Job: close a 28 g folding toy quadcopter from below, carry its battery and stop its arms. We need 100,000 a year from a straight-opening mould. Datum: craft's centre, floor z = 0, nose −y; mm.

- Top shell: seam z 15, wall 0.9, outline within 46 × 46. Its posts, 3 across with a 1.1 bore, end at z 12.75 at x, y = ±16.
- Battery: 20 × 27 (along y) × 7.5, top at z 12.8; it warms in use.
- Arm hubs: radius 4, underside z 12.1, hollow round the post: 5.1 across at the underside, 4.3 at the hollow's roof, z 13.25. Beams 4.6 wide swing 115° anticlockwise from the diagonals and must stop at both ends.
- Each hub has a sprung nose, 200° anticlockwise from its beam, free radius 4.65, z 13.05 to 13.7. It must click at both ends.
- Two 0.5 leads follow each hub above z 13.7.
- Charging socket: 7.5 wide, z 13.55 to 16, mouth at x −14.3.
- Lens: 5.2 across, axis z 15, toward −y.
- Loads: 1 m falls.

The battery sets the belly: 22.2 × 29.2 mm outside, with 0.9 mm side walls and about 0.1 mm of room at each side. ABS, injection moulded, keeps such thin walls true. Eight slots cut through the belly's lower edges let heat out and still draw straight.

At each corner a pocket takes the hub. Its two straight sides, 2.32 mm from the pivot axis, are the stops for the 4.6 mm beam. Two notches, 115° apart, reach radius 4.5 mm, so the nose stays pressed in by 0.15 mm. Between them it rides on the 4.2 mm pocket wall. A wider groove above z 13.7 leaves the leads their way.

A raised seat takes each post's end in a 3.1 mm socket, and a sunk tapping screw enters from below. Short lips, 0.7 mm high, locate the top shell. Cheeks beside the charging socket take a sideways pull on the plug.

The model, in CadQuery:

```python
"""Lower shell."""

import math
import cadquery as cq

PIVOT = 16
FOLD = 115
WALL = 0.9
DRAFT = 1
SHUT_DRAFT = 3
SEAM = 15
NOSE = 15.3
FLANK = 14.4
OUTLINE = [(15.1, -11.8), (15.1, -8.8), (13.6, 0), (15.8, 10.2), (PIVOT, PIVOT),
           (11.8, 15.1), (6, 15.2), (0, 14.7), (-10.2, 16.4), (-PIVOT, PIVOT),
           (-15.1, 11.8), (-15.1, 8), (-FLANK, 4.8), (-FLANK, -4.8), (-15.7, -10.2), (-PIVOT, -PIVOT),
           (-11.8, -15.1), (-3.8, -NOSE), (3.8, -NOSE), (10.2, -16.4), (PIVOT, -PIVOT)]
LOBE_R = 5.1
BULGE_R = 6
POCKET_R = 4.2
LENS_HOLE = 5.3
EDGE_R = 0.3
HOOD_ROOT = 8
POST_D = 3
POST_END = 12.75
RIM_LOW = 12.8
LOBE_LOW, LOBE_TOP = 10.7, 12
BELLY_W, BELLY_DRAFT = 22.2, 0.5
BELLY_L, BELLY_LOW, BELLY_R, BELLY_EDGE = 29.2, 3.9, 1.4, 1.1
BELLY_FLOOR = 1
CRADLE_PLAY, CHEEK_W = 0.1, 0.7  # round the charging socket
VENT_PLACES, VENT_W, VENT_TOP = (-10.6, -6, 6, 10.6), 1.7, 7.8
VENT_REACH = 3
RACE_R, RACE_FROM, RACE_TO = 5.1, 165, 302  # the leads' way round the hub
LIP_T, LIP_H, LIP_PLAY = 0.7, 0.7, 0.1
LIPS = [(14, 0, 4, 8), (-8.5, 15, 2.6, 4), (-14, 6.3, 4, 2.6), (-14, -6.3, 4, 2.6), (7.7, -15, 2.6, 4)]  # x, y and sides of each lip's field
SEAT_R, SEAT_TOP_R, SEAT_TOP, SEAT_PLAY = 2.4, 2, 13.1, 0.1  # the boss that takes the end of each post
SCREW_HOLE, HEAD_SEAT_D, HEAD_SEAT_DEPTH = 1.7, 3, 1.15
HUB_R = 4
BEAM_W = 4.6
FINGER_LOW = 13.05
NOSE_AT, NOSE_R, NOSE_TIP, NOSE_FLANK, NOSE_PRELOAD = 200, 4.65, 0.2, 40, 0.15  # the nose is drawn free, and presses into its notch
NOSE_LEAD, NOSE_RISE, NOSE_ROOM = 0.25, 0.4, 0.25  # its lead-in, inward and upward, and the room under it in the notch
BOARD_Z = 16
SOCKET_W = 7.5
SOCKET_H = 2.45
LENS_FRONT = 16.5
SENSOR_FRONT = 13.5
LEDGE = RIM_LOW + WALL
CRADLE_FLOOR = BOARD_Z - SOCKET_H - CRADLE_PLAY / 2
PIVOTS = [cq.Location((0, 0, 0), (0, 0, 1), 90 * k) * cq.Location((PIVOT, PIVOT, 0), (0, 0, 1), 45)
          for k in range(4)]  # x along the open arm


def lean(height, degrees=DRAFT):
    return height * math.tan(math.radians(degrees))


def polar(radius, degrees):
    return radius * math.cos(math.radians(degrees)), radius * math.sin(math.radians(degrees))


def set_in(points, inset):
    """The corners of a counterclockwise polygon with all its sides moved inward."""
    corners = []
    for (x0, y0), (x, y), (x1, y1) in zip(points[-1:] + points[:-1], points, points[1:] + points[:1]):
        a = cq.Vector(y0 - y, x - x0, 0).normalized()
        b = cq.Vector(y - y1, x1 - x, 0).normalized()
        shift = (a + b) * (inset / (1 + a.dot(b)))
        corners.append((x + shift.x, y + shift.y))
    return corners


def frustum(near, far, z0, z1):
    """A solid between two polygons with the same number of corners."""
    return (
        cq.Workplane("XY", origin=(0, 0, z0))
        .polyline(near).close()
        .workplane(offset=z1 - z0)
        .polyline(far).close()
        .loft(ruled=True)
    )


def plan(points, z0, z1, inset=0, draft=0):
    """A prism that narrows from z0 to z1."""
    far = inset + lean(abs(z1 - z0), draft)
    return frustum(set_in(points, inset), set_in(points, far), z0, z1)


def oblong(x0, x1, y0, y1, z0, z1, draft, radius=0):
    """A block that narrows from z0 to z1, where its upright edges may be rounded."""
    inset = lean(abs(z1 - z0), draft)
    near = cq.Sketch().rect(x1 - x0, y1 - y0)
    far = cq.Sketch().rect(x1 - x0 - 2 * inset, y1 - y0 - 2 * inset)
    if radius:
        near = near.vertices().fillet(radius)
        far = far.vertices().fillet(radius - inset)
    return (
        cq.Workplane("XY", origin=((x0 + x1) / 2, (y0 + y1) / 2, z0))
        .placeSketch(near, far.moved(cq.Location((0, 0, z1 - z0))))
        .loft(ruled=True)
    )


def turned(*profile):
    """A solid of revolution about z from corners (radius, z)."""
    return cq.Workplane("XZ").polyline(list(profile)).close().revolve(360, (0, 0, 0), (0, 1, 0))


def drum(radius, z0, z1, edge=0, start=0, end=360):
    """A cylinder that narrows from z0 to z1, where its edge may be rounded."""
    profile = cq.Sketch().polygon([(0, z0), (radius, z0), (radius - lean(abs(z1 - z0)), z1), (0, z1), (0, z0)])
    if edge:
        profile = profile.vertices("<Y and (not <X)").fillet(edge)
    return (
        cq.Workplane("XZ")
        .placeSketch(profile)
        .revolve(end - start, (0, 0, 0), (0, 1, 0))
        .rotate((0, 0, 0), (0, 0, 1), start)
    )


def swing(to_z):
    """The room that an arm sweeps between the seam and to_z; in the lower shell its two sides are the stops."""
    side, out = BEAM_W / 2 + 0.02, 2 * LOBE_R
    (near_x, near_y), (far_x, far_y) = polar(side, FOLD + 90), polar(out, FOLD)
    folded = [(near_x + far_x, near_y + far_y), (near_x, near_y)]
    room = plan([(0, -side), (out, -side), polar(out, FOLD / 2), *folded], SEAM, to_z, draft=DRAFT)
    return room.union(drum(POCKET_R + lean(abs(to_z - SEAM)) / 2, SEAM, to_z))


def lens_hole():
    return (
        cq.Workplane("XZ", origin=(0, -SENSOR_FRONT, SEAM))
        .circle(LENS_HOLE / 2)
        .extrude(LENS_FRONT - SENSOR_FRONT)
    )


def lower_skin():
    belly = (
        oblong(-BELLY_W / 2, BELLY_W / 2, -BELLY_L / 2, BELLY_L / 2, RIM_LOW, BELLY_LOW, BELLY_DRAFT, BELLY_R)
        .edges("<Z").fillet(BELLY_EDGE)
    )
    skin = (
        plan(OUTLINE, SEAM, RIM_LOW, draft=DRAFT)
        .union(belly)
        .union(oblong(0.05 - FLANK, -HOOD_ROOT, -SOCKET_W / 2 - WALL, SOCKET_W / 2 + WALL,
                      RIM_LOW, CRADLE_FLOOR - WALL, DRAFT))
    )
    lobe = drum(LOBE_R, SEAM, LOBE_LOW, EDGE_R)
    bulge = drum(BULGE_R, SEAM, RIM_LOW, EDGE_R, start=180, end=350)
    for pivot in PIVOTS:
        skin = skin.union(lobe.val().moved(pivot)).union(bulge.val().moved(pivot))
    # webs close the slits between the lobes and the belly's corners
    web = drum(WALL, RIM_LOW, LOBE_LOW + EDGE_R)
    for x in (-BELLY_W / 2, BELLY_W / 2):
        for y in (0.4 - BELLY_L / 2, BELLY_L / 2 - 0.4):
            skin = skin.union(web.translate((x, y, 0)))
    return skin


def nose_section(back):
    tip, root = NOSE_R - back, HUB_R - 0.2
    half = NOSE_TIP / 2 + lean(tip - root, 90 - NOSE_FLANK)
    return [(root, -half), (tip, -NOSE_TIP / 2), (tip, NOSE_TIP / 2), (root, half)]


def detent_nose(angle, top, back=0, under=0):
    """A wedge that points away from the pivot; tip and flanks are bevelled below, so that the closing shell bends the finger in. A notch is the same wedge, set back."""
    low = FINGER_LOW - under
    section = nose_section(back)
    return (
        frustum(nose_section(back + NOSE_LEAD), section, low, low + NOSE_RISE)
        .union(frustum(section, section, low + NOSE_RISE, top))
        .rotate((0, 0, 0), (0, 0, 1), angle)
    )


def lower_room():
    """All that is hollow above the lower shell."""
    half_w, half_l = BELLY_W / 2 - WALL, BELLY_L / 2 - WALL
    cradle = SOCKET_W / 2 + CRADLE_PLAY
    mouth = (
        oblong(-half_w - EDGE_R, half_w + EDGE_R, -half_l - EDGE_R, half_l + EDGE_R,
               LEDGE, LEDGE - 0.5, 40, BELLY_R - WALL + 0.6)
        .intersect(plan(OUTLINE, SEAM, RIM_LOW, WALL, DRAFT))
    )
    # the belly is the cell's pocket, with a lead-in at its mouth
    room = (
        oblong(-half_w, half_w, -half_l, half_l, SEAM, BELLY_LOW + BELLY_FLOOR, BELLY_DRAFT, BELLY_R - WALL + 0.3)
        .edges("<Z").fillet(0.4)
        .union(mouth)
        .union(plan(OUTLINE, SEAM, LEDGE, WALL, DRAFT))
        .union(lens_hole())
        .union(oblong(-PIVOT, -HOOD_ROOT, -cradle - 0.07, cradle + 0.07, SEAM, CRADLE_FLOOR, SHUT_DRAFT))
    )
    hollows = [swing(LOBE_TOP), drum(RACE_R, SEAM, LEDGE, start=RACE_FROM, end=RACE_TO)]
    for angle in (NOSE_AT, NOSE_AT + FOLD):
        hollows.append(detent_nose(angle, SEAM, NOSE_PRELOAD, NOSE_ROOM))
    for pivot in PIVOTS:
        for hollow in hollows:
            room = room.union(hollow.val().moved(pivot))
    return room


def vents():
    """Slots round the two lower edges of the belly."""
    return (
        cq.Workplane("XY", origin=(0, 0, BELLY_LOW))
        .pushPoints([((BELLY_W + 1 - VENT_REACH) / 2, y) for y in VENT_PLACES])
        .rect(VENT_REACH + 1, VENT_W + 0.2)
        .extrude(VENT_TOP - BELLY_LOW, taper=SHUT_DRAFT)
        .edges("|X and >Z").fillet(0.5)
        .mirror("YZ", union=True)
    )


rim = (
    plan(OUTLINE, LEDGE, SEAM, WALL - 0.1)
    .union(plan(OUTLINE, SEAM, SEAM + LIP_H, WALL + LIP_PLAY))
    .cut(plan(OUTLINE, LEDGE, SEAM + LIP_H, WALL + LIP_PLAY + LIP_T))
)
fields = cq.Sketch()
for x, y, wide, long in LIPS:
    fields = fields.push([(x, y)]).rect(wide, long)
lips = (
    cq.Workplane("XY", origin=(0, 0, LEDGE))
    .placeSketch(fields)
    .extrude(SEAM + LIP_H - LEDGE)
    .intersect(rim)
)

shell = lower_skin().cut(lower_room()).union(lips).cut(vents())
# cheeks beside the charging socket take a side pull on its plug
cheek = SOCKET_W / 2 + CRADLE_PLAY + 0.07
for y in (cheek, -cheek - CHEEK_W):
    shell = shell.union(oblong(-FLANK, WALL - FLANK, y, y + CHEEK_W, SEAM, BOARD_Z - CRADLE_PLAY, SHUT_DRAFT))
# seats, each with a socket for its post
socket_r = (POST_D + SEAT_PLAY) / 2
seat = turned((0, LOBE_TOP), (SEAT_R, LOBE_TOP), (SEAT_TOP_R, SEAT_TOP), (socket_r + 0.1, SEAT_TOP),
              (socket_r, SEAT_TOP - 0.1), (socket_r, POST_END), (0, POST_END))
for pivot in PIVOTS:
    shell = shell.union(seat.val().moved(pivot))
shell = (
    shell.copyWorkplane(cq.Workplane("YX", origin=(0, 0, LOBE_LOW)))
    .rarray(2 * PIVOT, 2 * PIVOT, 2, 2)
    .cboreHole(SCREW_HOLE, HEAD_SEAT_D, HEAD_SEAT_DEPTH, POST_END - LOBE_LOW)
)

result = shell
```
